This is the short member of a knee stay that props a washer's lid. From its wall pin at (0, 0), the knee pin is at (68, 0) and a spring's pin at (87, 21) mm; all are 5 mm. It turns between wall brackets 19.5 mm apart and inside an arm with 19.1 mm between its cheeks. The spring, 15 mm in diameter, swings through its far end. The knee must stop 8 degrees short of straight, against the arm's web, which begins 23 mm beyond the knee with its outer face 10.5 mm off the pin line. The arm is 1.2 mm sheet, bent to an inside radius of 1.2 mm. Folded, the tub wall lies 34 mm off the pin line at the spring's pin. Loads reach 320 N at the knee and 126 N from the spring. Build 20,000 yearly, for a damp place.

A spring that swings through the end rules out a solid bar there, so the link is a channel that becomes an open fork. The web ties the cheeks together from the wall pin to 62 mm, just short of the knee. Beyond that only the two cheeks continue, rising as horns to the spring's pin.

Outside width is 18.5 mm, which fits both the brackets and the arm. Cheeks of 1.2 mm leave 16.1 mm inside for the 15 mm spring. The fork's lower edges run 12 mm behind the pin line, and that distance makes them meet the arm, in its bends 8.9 mm off its own pin line, 8 degrees before straight. No separate stop is needed.

The horn's eye ends 28.5 mm off the pin line, about 5 mm from the wall when folded. Holes are 5.4 mm, and 320 N on two cheeks bears at 27 MPa. It comes from a progressive die in DC01, zinc plated because paint would rub off at the pins.

The part in OpenSCAD (millimetres):

```openscad
// Stay link. From the wall to the knee, and on to the horn as a fork through which the spring swings.

$fn = 96;

STOUT = 1.2;
PIN_HOLE = 5.4;
EYE = 7.5;
LINK_L = 68;
LINK_W = 18.5;
LINK_BACK = 15;
LINK_WEB = 62;
LINK_STOP = 12;
HORN = [19, 21];  // the spring's pin in the link, measured from the knee

y = LINK_L + HORN[0];
z = HORN[1];

// Rounds the outer corners of an outline.
module rounded(r) {
    offset(r = r) offset(delta = -r) children();
}

// Section of bent sheet: a U with inside radius t, open above the height top.
module section(width, t, back, top) {
    difference() {
        rounded(2 * t)
            translate([-width / 2, -back])
                square([width, back + top + 3 * t]);
        rounded(t)
            translate([-width / 2 + t, -back + t])
                square([width - 2 * t, back + top + 5 * t]);
    }
}

// A U along y with its back at z = -back; both cheeks have the given outline, and pin holes there and at the origin.
module channel(width, t, back, top, length, holes) {
    intersection() {
        rotate([90, 0, 0])
            linear_extrude(height = length, center = true)
                section(width, t, back, top);
        rotate([90, 0, 90])
            linear_extrude(height = width + 2, center = true)
                difference() {
                    children();
                    for (p = concat([[0, 0]], holes))
                        translate(p) circle(d = PIN_HOLE);
                }
    }
}

module cheek() {
    low = -2 * LINK_BACK;
    difference() {
        rounded(EYE - 1)
            polygon([
                [-EYE, EYE], [-EYE, low], [y + EYE, low],
                [y + EYE, z + EYE], [y, z + EYE]
            ]);
        // Only the upper corners are round.
        translate([-EYE - 1, low - 1])
            square([y + 2 * EYE + 2, -LINK_BACK - low + 1]);
        // The back ends at the web, leaving the fork open.
        translate([LINK_WEB, low - 1])
            square([y + EYE - LINK_WEB + 1, -LINK_STOP - low + 1]);
    }
}

channel(LINK_W, STOUT, LINK_BACK, z + EYE, 3 * LINK_L, [[LINK_L, 0], [y, z]])
    cheek();
```
